A servo motor's stator is a pack of 100 sheets, 0.5 mm each, sharing one outline. This is the rear sheet, and the first of its pack in the die: it must lock to the rest of its pack but not to the finished pack that it lies on.

From the centre, in mm:
- The sheet next to it has six pegs, 2.02 across and 0.25 high, at radius 56.5, at 30°, 90° and so on.
- Aluminium housing, bore 122 H7, shrunk on; it must still grip at 105 °C.
- Rotor 72 across, running with a gap of 1; field in the gap 0.95 T.
- Twelve coils, one per tooth, with teeth at 0°, 30° and so on. A winding needle 2.2 wide passes between the teeth.
- An insulating ring with three pegs, 2.59 across, at radius 57.5, at 0°, 120° and 240°, pressed in.
- Keys of the winder and the shrinking fixture, just under 4 wide, enter the rim at 90°.

20,000 a year.

What sets this sheet apart is six holes, 2 mm across, pierced right through where its neighbour has pegs. The pegs press in and hold it, but it has none of its own, so the finished pack comes away free.

M400-50A is stamped to a 74 mm bore and 122.2 mm outside. The extra 0.2 mm leaves grip once the warm aluminium has grown by about 0.11 mm more than the steel.

Teeth are 11 mm wide. Even if a full tooth pitch of 19.4 mm carried 0.95 T, the tooth would see 0.95 × 19.4 / 11 = 1.7 T, so without current it stays below the steel's saturation, near 2 T. The slot mouths are 3 mm, which passes the needle with 0.4 mm on each side.

Peg holes of 2.5 mm give the insulating ring its press fit. They and the interlocks lie behind teeth, where the flux divides. The rim notch is 4 mm wide and 1.6 mm deep.

The part in build123d (millimetres):

```python
"""Stator end lamination."""

from math import cos, radians, sin, tan
from build123d import *

STATOR_D = 122
SHEET_T = 0.5
SLOTS, STATOR_BORE = 12, 74
SHRINK_FIT = 0.2                # the aluminium housing outgrows the core, and still grips it at full load
NOTCH_W, NOTCH_DEPTH, NOTCH_R = 4, 1.5, 0.3    # runs through the pack, for the keys of the winder and of the shrinking fixture
DIMPLE_D, DIMPLE_H, DIMPLE_FIT = 2, 0.25, 0.02    # half-sheared interlocks: the die presses each sheet's pegs into the pits of the one before
DIMPLE_R, DIMPLES = 56.5, 6
TOOTH_W, SHOE_BACK, YOKE_FACE, MOUTH_W, SLOT_R, YOKE_R = 11, 39, 54, 3, 0.5, 10
HALF_SLOT = 180 / SLOTS
SHOE_TIP = SHOE_BACK * tan(radians(HALF_SLOT)) - MOUTH_W / 2 / cos(radians(HALF_SLOT))
PEG_AT = 57.5
PEG_HOLE = 2.5
PEGS = 3


def polar(r, angle):
    return r * cos(radians(angle)), r * sin(radians(angle))


def turned(point, angle):
    return tuple(Vector(*point).rotate(Axis.Z, angle))[:2]


def outline(points, plane=Plane.XY):
    """A closed sketch through points; a third number rounds that corner."""
    with BuildSketch(plane) as sketch:
        with BuildLine():
            Polyline(*[p[:2] for p in points], close=True)
        make_face()
        for radius in {p[2] for p in points if len(p) > 2}:
            spots = [Vector(p[:2]) for p in points if p[2:] == (radius,)]
            fillet([v for v in sketch.vertices() if any((Vector(v) - s).length < 1e-5 for s in spots)], radius)
    return sketch.sketch


def mirrored(side):
    """Points on the -Y side of X, and their mirror images on the way back."""
    return side + [(p[0], -p[1], *p[2:]) for p in side[::-1] if p[1]]


def slot_line(inset=0):
    """The corners of the slot that lies along X, from the tip of one shoe round to the other, inset from the steel."""
    shoe, flank, yoke, r = SHOE_BACK + inset, TOOTH_W / 2 + inset, YOKE_FACE - inset, SLOT_R - inset
    return mirrored([turned((shoe, SHOE_TIP), -HALF_SLOT), (*turned((shoe, flank), -HALF_SLOT), r), (*turned((yoke, flank), -HALF_SLOT), r),
                     (yoke / cos(radians(HALF_SLOT)), 0, YOKE_R - inset)])


def slot_corners():
    """The slot with its mouth."""
    return [(STATOR_BORE / 2 - 1, -MOUTH_W / 2), *slot_line(), (STATOR_BORE / 2 - 1, MOUTH_W / 2)]


STATOR_DIMPLES = [polar(DIMPLE_R, 360 / DIMPLES * (k + 0.5)) for k in range(DIMPLES)]


def stator_face():
    """One ring with twelve teeth, which are needle wound through the slots' mouths."""
    with BuildSketch() as sketch:
        Circle((STATOR_D + SHRINK_FIT) / 2)
        Circle(STATOR_BORE / 2, mode=Mode.SUBTRACT)
        with PolarLocations(0, SLOTS, HALF_SLOT):
            add(outline(slot_corners()), mode=Mode.SUBTRACT)
        with PolarLocations(PEG_AT, PEGS):
            Circle(PEG_HOLE / 2, mode=Mode.SUBTRACT)
        with Locations((0, STATOR_D / 2)):
            RectangleRounded(NOTCH_W, 2 * NOTCH_DEPTH, NOTCH_R, mode=Mode.SUBTRACT)
    return sketch.sketch


face = stator_face()
dimples = STATOR_DIMPLES
end = True

with BuildPart() as part:
    extrude(face, SHEET_T)
    with Locations(*dimples):
        Cylinder(DIMPLE_D / 2, 2 * (SHEET_T if end else DIMPLE_H), mode=Mode.SUBTRACT)
    if not end:
        with BuildSketch(Plane.XY.offset(SHEET_T)), Locations(*dimples):
            Circle((DIMPLE_D + DIMPLE_FIT) / 2)
        extrude(amount=DIMPLE_H)

result = part.part
```
